A depth camera of 75 g looks out of an open bay in the front of a mobile robot, and this part holds it off the bay's back wall. From the wall's front face the camera's flat back is 44 mm forward; the camera is 90 mm wide, 25 mm high and 25 mm deep, with two M3 threads, 4 mm deep, 45 mm apart on its centreline, and the 2 mm wall has two 3.4 mm holes 22.5 mm apart on the same line. The bay's roof is 24 mm above that line and a laser scanner's top 37 mm below it, and the yearly need is 30.

The load is tiny: 0.74 N at 56 mm from the wall is 42 Nmm. Reach and screw access decide the shape, and at 30 a year a PETG print needs no tool.

The post is a block with round ends, 63 × 18 mm and 44 mm long. Screws as long as the block would be awkward in threads only 4 mm deep. So two 10 mm wells run in from the back and leave a 3 mm floor at the camera, where short M3 × 6 screws engage 3 mm. The round ends leave 4 mm of wall outside each well.

Between the wells, two 2.5 mm pilot holes, 9 mm deep, take tapping screws through the bay wall. The camera must go on first, because the wall then closes the wells.

It is printed standing on the camera's seat. That face comes out flat, and the wells open upward without support.

The part in CadQuery (millimetres):

```python
"""Camera post, drawn where it sits in the robot: +y is forward and +z up. The front face of the bay's back wall
is at y = 170, the camera's back at y = 214, and the line of all four holes at z = 360."""

import cadquery as cq

WALL = 3
BAY_Y = 170
BAY_T = 2
BAY_CAMERA_Y = 214
BAY_CAMERA_Z = 360
CAMERA_BOLT_X = 22.5
CLEAR = {3: 3.4, 4: 4.5, 5: 5.5, 6: 6.6, 8: 9}


def span(width):
    return (-width / 2, width / 2)


CAMERA_BOLTS = [(x, 0) for x in span(2 * CAMERA_BOLT_X)]
POST_SCREWS = [(x, 0) for x in span(CAMERA_BOLT_X)]

post = (
    cq.Workplane("XZ", origin=(0, BAY_Y, BAY_CAMERA_Z))
    .slot2D(2 * CAMERA_BOLT_X + 18, 18)
    .extrude(BAY_Y - BAY_CAMERA_Y)
    .pushPoints(CAMERA_BOLTS)
    .cboreHole(CLEAR[3], 10, BAY_CAMERA_Y - WALL - BAY_Y)
    .pushPoints(POST_SCREWS)
    .hole(2.5, 11 - BAY_T)
)

result = post
```
